- Closes a drone's electronics bay toward its liquid tank, and backs the foam pad that steadies the tank.
- Above and below: two 3 mm plates with 85 mm between them. Each has two slots, 20.8 x 2.3 mm, 60 mm either side of the middle.
- Left and right: side frames with 280 mm between them. Each has a cable duct, open on its inner side from 18 to 57 mm above the lower plate. On the tank's side of the wall a 1.5 mm cover closes the duct and ends 0.2 mm from the wall; on the bay's side, leads turn into the duct round the wall's edge.
- Pad: 80 x 24 mm, in the middle of the width, its centre 29 mm above the lower plate.
- Load: the full tank, 32 kg, leans on the pad with about 160 N when the aircraft tilts by 30°.
- It must keep spray mist out of the bay. It goes in before the upper plate is closed.
- 60 a year; weight counts.

A flat wall is enough here, so this is one laser-cut blank of 5052-H32, 1.5 mm thick, with no bends and no screws.

It measures 279.6 x 84.9 mm, a little under the opening, so it drops in without fitting. Two tabs, 20 mm wide, on each long edge enter the slots with 0.4 mm of play all round. They stop 0.2 mm short of the plates' outer faces, so nothing stands proud. When the upper plate goes on, the wall is trapped; sealant along the edges keeps the mist out. At the ducts it bridges the 0.2 mm to the covers, and a rubber angle strip, glued on there, keeps the leads off the cut edge.

The tank's push is carried between the tabs, 120 mm apart. With 160 N spread over the pad's 80 mm, the bending moment is 3.2 N m. On a section of 32 mm³ that makes 100 MPa, about half of what the sheet bears before it yields.

The part in CadQuery (millimetres):

```python
"""Front bulkhead, drawn flat: x runs across the bay, y up, and z = 0 is the face toward the tank. The lower plate's upper face is at y = 537."""

import cadquery as cq

BAY_TOP = 622  # the height of the upper plate's underside
PLATE_T, BELLY_Z = 3, 534
DECK_Z = BELLY_Z + PLATE_T
HALF_W = 160
FRAME_T = 20
BULKHEAD_T = 1.5
TAB_W = 20
TAB_Y = (-60, 60)


def block(xs, ys, zs, r=0):
    """A block between limits, its upright edges rounded."""
    body = (
        cq.Workplane("XY", origin=(xs[0], ys[0], zs[0]))
        .box(xs[1] - xs[0], ys[1] - ys[0], zs[1] - zs[0], centered=False)
    )
    return body.edges("|Z").fillet(r) if r else body


def about(size, middle=0):
    return middle - size / 2, middle + size / 2


wall = block(about(2 * (HALF_W - FRAME_T) - 0.4), (DECK_Z, BAY_TOP - 0.1), (0, BULKHEAD_T))
for y in TAB_Y:
    wall = wall.union(
        block(about(TAB_W, y), (BELLY_Z + 0.2, BAY_TOP + PLATE_T - 0.2), (0, BULKHEAD_T), 1)
    )

result = wall
```
